On the nose of a pool cleaner, this strip frames the power switch and lets three status lamps show through. Measured from the switch's off position on the machine's middle line, it fills a window 136 mm wide 7.5 mm below and 156 mm wide 7.5 mm above; the nose's inner face is 2.5 mm under its surface, and a flat pod 106 mm long lies behind, 8 mm under that surface in the middle and 7 mm at its ends, and is screwed to the nose. The switch is a 14 × 9 mm knob that slides 8 mm to the right on a foot 38 mm long and 10.4 mm high, whose front face is 2 mm before the pod and which a sponge pad, 11 mm left of the knob's middle, pushes outward; the lamps sit 38 to 46 mm to the right. It is worked by wet thumbs in sun and chlorinated water, and 30,000 are needed yearly.

Because the lamps must shine through, the strip is moulded in smoked, translucent PC, which also bears knocks. The grade must be UV-stabilised, as plain PC yellows and turns brittle in the sun. Its front follows the nose and is 2 mm thick.

It needs no screws. A flange behind the edge of the window stops it from coming out forward, and a 1.5 mm rim reaches back to the pod, which holds it there once the pod is screwed on.

The slot is 22.4 × 9.4 mm: the knob's 14 mm, its 8 mm of travel and 0.2 mm of play all round. Its ends are the switch's stops. Two ribs beside the slot reach back to the foot's front face and take the sponge pad's push. In the off position, though, the pad presses 2 mm outside the left rib, and the foot tips by just under 1° until its right end has gone back 0.4 mm on to the pod. It still slides, but the pad should sit 2 mm nearer the knob's middle, over that rib. The foot covers the slot at both ends of travel and stops 11 mm short of the first lamp.

CAD program (CadQuery, mm):

```python
"""Control strip, drawn in its place on the machine: x forward, y left, z up.
The switch's off position is at y = 0, z = 175.5, and the pod's front face at x = 154."""

import math
import cadquery as cq

WALL = 2.5
DRAFT = math.tan(math.radians(0.7))
NOSE, NOSE_FULL, NOSE_MID, SHELF_Z = (165.5, 173, 119), (2.9, 3.8, 2.6), 135, 199
CHIN_ROWS = ((103, 144, 154.5, 3.7, 4.5), (112, 150, 156, 3.7, 4.5), (121, 155.5, 157, 3.7, 4.5), (128, 159.5, 158.8, 3.6, 4.5),
             (134, 162.5, 166, 3.5, 4.4),
             (141, 164.5, 172, 3.4, 4.3), (150, 165, 172, 3.3, 4.2), (165, 163.8, 170, 3.1, 4))  # z, half length, half width, fullness
STRIP = ((78, 183), (68, 168))
STRIP_Z, SLIDER_TRAVEL = 175.5, 8
POD_X = (140, 154)


def arch(points):
    """A smooth curve through the points, shut by a line."""
    curve = cq.Edge.makeSpline(points, parameters=list(range(len(points))))
    return cq.Wire.assembleEdges([curve, cq.Edge.makeLine(points[-1], points[0])])


def oval(a, b, p, n, turn):
    """A point of a full oval of half sizes a and b."""
    c, s = math.cos(math.radians(turn)), math.sin(math.radians(turn))
    r = [0.5, 1.6]
    for _ in range(40):
        middle = sum(r) / 2
        r[abs(middle * c) ** p + abs(middle * s) ** n > 1] = middle
    return a * r[0] * c, b * r[0] * s


def nose(inset=0):
    """The machine's nose as a solid; with an inset, its surface lies so far inside."""
    (a, b, c), (p, n, m) = NOSE, NOSE_FULL
    left = lambda z: 1 - ((z - NOSE_MID) / c) ** m
    rows = [*CHIN_ROWS, *((z, a * left(z) ** (1 / p), b * left(z) ** (1 / n), p, n) for z in (182, SHELF_Z, SHELF_Z + 10))]
    wires = []
    for k, (z, *plan) in enumerate(rows):
        under, over = rows[max(k - 1, 0)], rows[min(k + 1, len(rows) - 1)]
        steep = [math.hypot(1, (over[i] - under[i]) / (over[0] - under[0])) for i in (1, 2)]
        wires.append(arch([cq.Vector(*oval(plan[0] - inset * steep[0], plan[1] - inset * steep[1], *plan[2:], turn), z)
                           for turn in range(-72, 73, 9)]))
    return cq.Solid.makeLoft(wires)


def strip_outline(grow):
    """The strip's outline across x, grown by so much all round."""
    (y1, z1), (y0, z0) = STRIP
    run, rise = y1 - y0, z1 - z0
    side = math.hypot(run, rise)
    low, high = y0 + grow * (side - run) / rise, y1 + grow * (side + run) / rise
    bottom, top = z0 - grow, z1 + grow
    return (
        cq.Sketch()
        .polygon([(-low, bottom), (low, bottom), (high, top), (-high, top), (-low, bottom)])
        .vertices("<Y").fillet(max(2.5 + grow, 0.2)).reset()
        .vertices(">Y").fillet(max(2.2 + grow, 0.2)).reset()
    )


def strip_window(x0, x1, grow=0):
    """The strip's outline drawn out from x0, narrowing by the draft toward x1."""
    tip = strip_outline(grow - DRAFT * abs(x1 - x0)).moved(cq.Location(cq.Vector(0, 0, x1 - x0)))
    return cq.Workplane("YZ", origin=(x0, 0, 0)).placeSketch(strip_outline(grow), tip).loft(ruled=True)


def rib(y, root, tip):
    """A rib that has its size at the root and narrows by the draft toward the tip."""
    narrow = 2 * DRAFT * abs(tip - root)
    return (
        cq.Workplane("YZ", origin=(root, y, STRIP_Z))
        .rect(1.5, 12)
        .workplane(offset=tip - root)
        .rect(1.5 - narrow, 12 - narrow)
        .loft(ruled=True)
    )


def slider_slot(x0, x1, grow=0):
    return (
        cq.Workplane("YZ", origin=(x0, -SLIDER_TRAVEL / 2, STRIP_Z))
        .rect(14 + SLIDER_TRAVEL + 2 * grow, 9 + 2 * grow)
        .extrude(x1 - x0)
        .edges("|X")
        .fillet(1.5 + grow)
    )


strip = strip_window(POD_X[1], 170, -0.15).intersect(nose()).cut(nose(WALL + 1))

# a flange behind the nose's wall, a rim that reaches back to the pod, and two ribs that end 2 before it, at the switch's foot
flange = (
    strip_window(150, 170, 2)
    .intersect(cq.Workplane(origin=(160, 0, 175)).box(20, 120, 50))
    .intersect(nose(WALL + 0.05))
    .cut(nose(WALL + 1.7))
)
rim = strip_window(164, POD_X[1], -0.3).intersect(nose(WALL + 0.5))
strip = strip.union(flange).union(rim)
strip = strip.cut(strip_window(150, 170, -1.8).intersect(nose(2)))
for y in (-SLIDER_TRAVEL - 9, 9):
    strip = strip.union(rib(y, 163, POD_X[1] + 2).intersect(nose(1)))
strip = strip.cut(slider_slot(150, 170, 0.2))

result = strip
```
